We need the front threshold of a fume hood, 2,000 a year. It ties the two side walls together at the foot, and the user's forearms pass over it and sometimes rest on it. Heights are from the bench, depths from the sill's front face.

The walls stand 764 mm apart. An M6 stud comes through each, 14 mm up and 15 mm back, and reaches 11 mm past the wall's inner face. Behind the sill lies a loose spill tray. Its rim is 3 mm thick with its underside 19 mm up, needs support, and has a front edge that can lie anywhere from 32 to 37 mm back. The shut sash pane ends just above the sill: its lower inner corner is 22.4 mm up and 4 mm back, and must not touch. The sill stands on the bench and gets wiped with ethanol and bleach.

One section serves the whole 764 mm length, so this is an aluminium 6063-T6 extrusion, sawn and powder-coated, with 2 mm walls. It is open below. The front and rear walls run down to the bench, so they take the load of resting forearms down to it.

At the back a ledge 19 mm up carries the tray's rim, and the sill's top at 22 mm is flush with it. The ledge ends 39 mm back, so the tray still has 1.5 mm of flat support when it sits fully to the rear.

The stud's thread needs no added part. A 10 mm round port runs along the section, joined to the top by a 4 mm web, and each end is tapped M6 for 15 mm. The stud uses 11 mm of that, so it cannot bottom before the wall is clamped.

The upper front edge has a 6 mm radius where the arms pass, which also leaves 1.5 mm to the pane.

The model, in CadQuery:

```python
"""Sill.

Heights are from the bench, and +y points to the rear. The section's depths count from the rear edge
of the side walls, so the sill's front face is at -606. In the finished solid y = 0 is the studs' axis,
15 behind that face.
"""

import math

import cadquery as cq

SIDES = (-1, 1)
WALL = 3
WIDTH = 780
PANEL = 8
INNER = WIDTH / 2 - PANEL
FOOT_KNOB_Z = 14
SILL_KNOB = (-591, FOOT_KNOB_Z)
SILL_FRONT, SILL_REAR, SILL_H, SILL_WALL, SILL_LEDGE, SILL_THREAD = -606, -574, 22, 2, 7, 15
TRAY_H = 22

y, z = SILL_KNOB
ledge, nose = TRAY_H - WALL, SILL_FRONT + 2
rear = SILL_REAR + SILL_LEDGE
miter = SILL_WALL * math.tan(math.radians(22.5))

outer = [
    (rear, 0),
    (rear, ledge),
    (SILL_REAR, ledge),
    (SILL_REAR, SILL_H),
    (nose, SILL_H),
    (nose, z),
    (SILL_FRONT, z - 2),
    (SILL_FRONT, 0),
]
inner = [
    (SILL_FRONT + SILL_WALL, 0),
    (SILL_FRONT + SILL_WALL, z - 2 - miter),
    (nose + SILL_WALL, z - miter),
    (nose + SILL_WALL, SILL_H - SILL_WALL),
    (SILL_REAR - SILL_WALL, SILL_H - SILL_WALL),
    (SILL_REAR - SILL_WALL, ledge - SILL_WALL),
    (rear - SILL_WALL, ledge - SILL_WALL),
    (rear - SILL_WALL, 0),
]


def section():
    """A workplane at the left end, in the coordinates of the section."""
    return cq.Workplane("YZ", origin=(-INNER, -SILL_KNOB[0], 0))


def round_corners(body, points, radius):
    """Fillet the long edges that run through the given points of the section."""
    edges = [
        body.edges("|X").edges(cq.selectors.NearestToPointSelector((0, py - SILL_KNOB[0], pz))).val()
        for py, pz in points
    ]
    return body.newObject(edges).fillet(radius)


sill = section().polyline(outer + inner).close().extrude(2 * INNER)
sill = round_corners(sill, [(nose, SILL_H)], 6)
sill = round_corners(sill, [(nose + SILL_WALL, SILL_H - SILL_WALL)], 6 - SILL_WALL)
sill = round_corners(
    sill,
    [(rear, 0), (rear, ledge), (SILL_REAR, ledge), (SILL_FRONT, 0), (SILL_FRONT + SILL_WALL, 0)],
    0.5,
)

# screw port
port = section().center(y, z).circle(5).extrude(2 * INNER)
web = section().center(y, (z + SILL_H) / 2).rect(4, SILL_H - z).extrude(2 * INNER)
bore = section().center(y, z).circle(2.5).extrude(2 * INNER)
sill = sill.union(port.union(web)).cut(bore)

for s in SIDES:
    thread = cq.Workplane("YZ", origin=(s * INNER, 0, FOOT_KNOB_Z)).circle(3).extrude(-s * SILL_THREAD)
    sill = sill.cut(thread)

result = sill
```
